This plate is the backbone of a palm-sized quadcopter; everything bolts to it. We need 4,000 a year.

Datum: centre of the motor rectangle on the upper face, x to the left, y to the tail.
- Motors at (±25.1, ±19), each 10.5 mm across. Each takes three M1.4 x 3 screws from below on a 6.6 mm circle, one pointing outward at 30° to the x axis. The motor's foot is 1.5 mm thick and the screws mustn't pass through it.
- Under each motor hang a 2.8 mm flange and a 2.25 mm clip.
- M2 post screws at (±6.8, -30.6) and (0, 31.5); M2 board screws at (±18, 0) and (0, ±18).
- A USB socket, 7.5 x 2.45 mm, points down at (0, -12.6) and reaches 0.2 mm below the upper face.

Each motor lifts with 0.25 N and pushes down with 2.6 N in a crash. Aerials run close by. Stay within 75 x 75 mm. Low mass and price matter.

All the interfaces lie in one plane, so a flat sheet does the job: phenolic laminate, routed and drilled. It doesn't conduct, so it won't screen the aerials, and it is cheap and light.

Thickness is 1.5 mm. The 3 mm motor screws then fill the 1.5 mm foot and end flush with its top.

Each motor sits on an arm 3.4 mm wide, running in at 30° to a body 13.2 mm wide. With a lever of about 21.4 mm, 2.6 N gives 2.6 x 21.4 / (3.4 x 1.5² / 6), about 44 MPa, against roughly 120 MPa. An arm therefore breaks near 7 N, which is the plate's weak point. The root corners have 1.5 mm radii.

The arm tips run to a point about 2.5 mm beyond the motor and take knocks for it. A 3 mm hole under each motor clears the flange and clip. Short side arms, 2.8 mm wide, reach the outer board screws. An 8.8 x 7 mm window opens to the USB socket, and three more windows save mass.

The part in FreeCAD (millimetres):

```python
"""Bottom plate. Here z = 0 is the lower face; the brief's datum, on the upper face, is at z = 1.5."""

import math
import FreeCAD as App
import Part
from FreeCAD import Vector

MOTOR_X, MOTOR_Y, ARM_ANGLE = 25.1, 19, 30
FRONT_POST_X, FRONT_POST_Y, REAR_POST_Y = 6.8, -30.6, 31.5
BOTTOM_T = 1.5
M2_CLEAR = 2.1
M14_CLEAR = 1.5
SPINE, TAIL, LOBE_R, TAIL_Y, ROUTER_R = 6.6, 4.9, 2.7, 34.6, 0.55
ARM_W, PAD_R, SIDE_ARM_W, SIDE_PAD_R = 3.4, 5.3, 2.8, 2.2
POSTS = [(-FRONT_POST_X, FRONT_POST_Y), (FRONT_POST_X, FRONT_POST_Y), (0, REAR_POST_Y)]
FOOT_PCD = 6.6
FOOT_ANGLES = (60, 180, 300)
PILOT_HOLE = 3
ROTORS = [
    ("front left", (MOTOR_X, -MOTOR_Y), 180 - ARM_ANGLE, 86, True),
    ("front right", (-MOTOR_X, -MOTOR_Y), ARM_ANGLE, 101, False),
    ("rear right", (-MOTOR_X, MOTOR_Y), -ARM_ANGLE, 79, True),
    ("rear left", (MOTOR_X, MOTOR_Y), 180 + ARM_ANGLE, 92, False),
]
STACK_R = 18
STACK = [(STACK_R, 0), (0, STACK_R), (-STACK_R, 0), (0, -STACK_R)]


def polar(radius, angle, centre=(0, 0)):
    return (centre[0] + radius * math.cos(math.radians(angle)), centre[1] + radius * math.sin(math.radians(angle)))


def both_sides(half):
    """The corners of a symmetric outline from those of its left half, listed nose to tail."""
    return half + [(-x, *rest) for x, *rest in reversed(half) if x]


def rounded_outline(corners):
    """A face through corners (x, y) or (x, y, radius)."""
    points = [Vector(c[0], c[1], 0) for c in corners]
    bends = []
    for before, corner, after, (_, _, *radius) in zip(points[-1:] + points, points, points[1:] + points[:1], corners):
        enter, leave = (corner - before).normalize(), (after - corner).normalize()
        half_turn = enter.getAngle(leave) / 2
        reach = (radius[0] if radius else ROUTER_R) * math.tan(half_turn)
        start, end = corner - enter * reach, corner + leave * reach
        chord_middle = (start + end) * 0.5
        middle = chord_middle + (corner - chord_middle) * (math.cos(half_turn) / (1 + math.cos(half_turn)))
        bends.append((start, middle, end))
    edges = []
    for (start, middle, end), (following, *_) in zip(bends, bends[1:] + bends[:1]):
        edges.append(Part.Arc(start, middle, end).toShape())
        edges.append(Part.LineSegment(end, following).toShape())
    return Part.Face(Part.Wire(edges))


def motor_screw_places():
    return [polar(FOOT_PCD / 2, heading + a, at) for _, at, heading, *_ in ROTORS for a in FOOT_ANGLES]


def arm_corners():
    """The rear left arm from its inner root, round the motor pad and the pointed tip, to its outer root."""
    tilt = math.radians(ARM_ANGLE)
    edge = lambda x, side: (x, MOTOR_Y + (x - MOTOR_X) * math.tan(tilt) + side * ARM_W / 2 / math.cos(tilt))
    pad = lambda dx, dy, r: (MOTOR_X + dx, MOTOR_Y + dy, r)
    return [(*edge(SPINE, -1), 1.5), (*edge(21.4, -1), 3), pad(PAD_R, -PAD_R - 0.2, 4.9), pad(PAD_R, 1.7, 2.5), pad(4.2, 3.3, 1), pad(4.9, 5, 1.5), pad(4.4, 6.7, 0.8),
            pad(-3, 5.3, 8), (*edge(18.7, 1), 3), (*edge(SPINE, 1), 1.5)]


arm = arm_corners()
nose = [(0, -33.9, 2.5), (3.7, -32, 2), (FRONT_POST_X + LOBE_R, -34.2, LOBE_R), (FRONT_POST_X + LOBE_R + 0.2, -26, 2), (SPINE, -21, 4)]
side = [(SPINE, -SIDE_ARM_W / 2, 1.2), (STACK_R - 2.6, -SIDE_ARM_W / 2, 1), (STACK_R - 1.2, -SIDE_PAD_R, 1.5), (STACK_R + SIDE_PAD_R, -SIDE_PAD_R, 2.1)]
tail = [(SPINE, 17.3, 1), (TAIL, 19.3, 1), (TAIL, 31.4, 1), (0, TAIL_Y, 3)]
mirrored = lambda corners: [(x, -y, r) for x, y, r in reversed(corners)]
usb_window = both_sides([(4.4, -15.4, 1), (4.4, -8.4, 1)])
thickness = Vector(0, 0, BOTTOM_T)
plate = rounded_outline(both_sides(nose + mirrored(arm) + side + mirrored(side) + arm + tail)).extrude(thickness)
windows = [
    both_sides([(0, -30.6), (2.1, -28.8), (2.1, -24.4), (0, -22.6)]),
    usb_window,
    both_sides([(0, 5), (3.5, 7.5), (3.5, 12), (0, 14.5)]),
    both_sides([(0, -5), (3.5, -2), (3.5, 0), (0, 3)]),
]
cutters = [rounded_outline(window).extrude(thickness) for window in windows]
for places, d in ((POSTS + STACK, M2_CLEAR), (motor_screw_places(), M14_CLEAR), ([r[1] for r in ROTORS], PILOT_HOLE)):
    for x, y in places:
        cutters.append(Part.makeCylinder(d / 2, BOTTOM_T, Vector(x, y, 0)))

result = plate.cut(cutters)
Part.show(result)
```
